Background: patients train on smooth clinic floors, which are often damp from mopping. A flat metal plate under each shoe needs a grip. Forty pieces a year, for left and right feet.

The right plate, from a point under the ankle, X to the rear and Y outward:
- runs from X 61 to −247;
- is 53 to the inner side at the heel and 63 at the ball;
- has nine windows through it, up to 32 wide, with ribs between them as narrow as 6;
- has a wing on the outer side that reaches Y 94 between X −101 and 25. The left plate is its mirror image.

Six M5 countersunk screws lie flush in the plate's underside at X −90, −38 and 14, Y 70 and 86. A hex key must reach them with this piece in place. The whole plate, wing included, must be borne by the floor, and the piece may add no more than 5 mm of height.

Three millimetres of natural rubber soling give grip and add little height. The piece is cut to the plate's full outline, so the wing that carries the leg's load is borne too. It is bonded on, as screws would only add heads to walk on. The glue holds on the plate's ribs and rim, and the rubber bridges the windows.

Gaps 8 wide are cut in from both edges every 26 mm, which leaves lugs 18 wide for water to escape between. They stop 30 mm from the middle line, so a spine 60 wide keeps the piece whole while it is glued. The pitch is chosen so that gaps fall at X −90, −38 and 14. A key then reaches all six screws without peeling anything off.

The gaps go right through and lie alike on both sides of the middle line. Turned over, the same piece fits the left foot, so the shop needs only one pattern.

The part in build123d (millimetres):

```python
"""Sole. The right one; turned over, the left. Its edge is cut into lugs, between which a key reaches the screws in the plate."""

from build123d import *

def grid(xs, ys):
    return [(x, y) for x in xs for y in ys]


def both(*sizes):
    return [side * size for size in sizes for side in (-1, 1)]


BAR_T = 16
CLEVIS_W = 28
CLEVIS_BASE = (-98, 22)
FOOT_IN = 70
HEEL_X, TOE_X, HEEL_HALF, BALL_HALF, WELT = 60, -246, 52, 62, 1
SOLE_T = 3
TREAD, TREAD_GAP, TREAD_SPINE = range(-220, 50, 26), 8, 30
WING_ROOTS = (16, -160)


def outline(*corners):
    """A face through corners (x, y) or (x, y, radius)."""
    with BuildSketch(mode=Mode.PRIVATE) as sketch:
        points = [c[:2] for c in corners]
        clockwise = sum((b[0] - a[0]) * (b[1] + a[1]) for a, b in zip(points, points[1:] + points[:1])) > 0
        Polygon(*(points[::-1] if clockwise else points), align=None)
        for x, y, radius in (c for c in corners if len(c) == 3 and c[2]):
            fillet(sketch.vertices().sort_by_distance((x, y, 0))[0], radius)
    return sketch.sketch


def slots(at, length, width, turn=0):
    with BuildSketch(mode=Mode.PRIVATE) as sketch:
        with Locations(*at):
            SlotOverall(length, width, rotation=turn)
    return sketch.sketch


def pad(sketch, start, end, plane=Plane.XY, mode=Mode.ADD):
    """Extrudes a sketch between two heights over a plane."""
    extrude(plane.offset(start) * sketch, amount=end - start, dir=plane.z_dir, mode=mode)


def pocket(sketch, start, end, plane=Plane.XY):
    pad(sketch, start, end, plane, Mode.SUBTRACT)


def foot_edge(more):
    """One side of the foot's plan from heel to toe, without the wing, grown all round."""
    heel, ball = HEEL_HALF + more, BALL_HALF + more
    return [(HEEL_X + more, heel, heel - 1), (-72, heel, 150 - more), (-130, ball, 150 + more), (TOE_X - more, ball, ball - 8)]


def winged_footprint(side):
    """The plan of plate and sole, with a wing on that side which carries the leg's load."""
    (front, rear), edge, inner = CLEVIS_BASE, FOOT_IN + (BAR_T + CLEVIS_W) / 2 + 2 * WELT, foot_edge(WELT)
    outer = [(HEEL_X + WELT, WING_ROOTS[0], HEEL_HALF), (rear + 3, edge, 8), (front - 3, edge, 20), (WING_ROOTS[1], BALL_HALF + WELT, 60), inner[-1]]
    return outline(*[(x, side * y, r) for x, y, r in outer], *[(x, -side * y, r) for x, y, r in inner[::-1]])


with BuildPart() as sole:
    pad(winged_footprint(1), *both(SOLE_T / 2))
    pocket(slots(grid(TREAD, both(TREAD_SPINE + BALL_HALF)), 2 * BALL_HALF, TREAD_GAP, 90), *both(SOLE_T / 2))

result = sole.part
```
